- A driverless rack carrier has its castors on rocking beams. This part stands over one castor and ends the rocker's swing.
- Datum: the castor's swivel axis, heights from the ground.
- The castor's seat below is 88 mm square with its top at 103. It may rise 5 mm, then meets a push-in buffer 22 mm across and 5 thick, with an 8 mm stem, on the axis.
- Chassis floor: top at 50, with a 124 mm round opening about the axis. A side plate stands 63 mm to one side.
- Load: 2.2 kN upward through the buffer when the vehicle leans fully over.
- Electrical units or pillars stand on top, on M5 screws at 80 × 108 mm, centred.
- Indoors, dusty. 800 needed a year.

The buffer's face has to hang at 108, so the underside of my bridge is at 113. A bent U does it in one piece: legs down to the floor, 142 mm over the outside, so they stand 4 mm clear of the round opening. It is 126 mm wide, which brings one edge against the side plate for a weld.

I take the top as a freely supported strip between leg centres. 2.2 kN × 137 mm / 4 = 75 N m, on 492 mm³ across the buffer's hole at 5 mm thickness, gives 153 MPa. That suits S355; the welded legs will lower it.

The blank is laser cut and bent with a 13 mm outer radius. The 8 mm buffer hole and the four M5 holes are drilled after bending, so bend error doesn't shift them.

The model, in CadQuery:

```python
"""Castor bracket."""

import cadquery as cq

SIDES = (-1, 1)  # left, right


def grid(length, width, x=0, y=0):
    return [(x + i * length / 2, y + j * width / 2) for i in SIDES for j in SIDES]


FLOOR_TOP = 50
CASTOR_H = 92
CASTOR_SHIM = 1
ROCKER_TRAVEL = 5
CASTOR_SEAT_T = 10
CASTOR_SEAT_TOP = CASTOR_H + CASTOR_SHIM + CASTOR_SEAT_T
ROCKER_BUFFER_H = 5
ROCKER_BUFFER_HOLE = 8
BRACKET_T, BRACKET_R, BRACKET_SPAN, BRACKET_W, BRACKET_HOLES = 5, 13, 142, 126, grid(80, 108)  # a bracket bridges each castor, and its buffer ends the rocker's swing
BRACKET_TOP = CASTOR_SEAT_TOP + ROCKER_TRAVEL + ROCKER_BUFFER_H + BRACKET_T


def arch(span, top, radius):
    """A block from the floor up to top, with its two upper edges rounded."""
    return (
        cq.Workplane("XY", origin=(0, 0, FLOOR_TOP))
        .box(span, BRACKET_W, top - FLOOR_TOP, centered=(True, True, False))
        .edges("|Y and >Z")
        .fillet(radius)
    )


bracket = (
    arch(BRACKET_SPAN, BRACKET_TOP, BRACKET_R)
    .cut(arch(BRACKET_SPAN - 2 * BRACKET_T, BRACKET_TOP - BRACKET_T, BRACKET_R - BRACKET_T))
    .faces(">Z")
    .workplane(origin=(0, 0, BRACKET_TOP))
    .hole(ROCKER_BUFFER_HOLE)
    .pushPoints(BRACKET_HOLES)
    .hole(5)
)

result = bracket
```
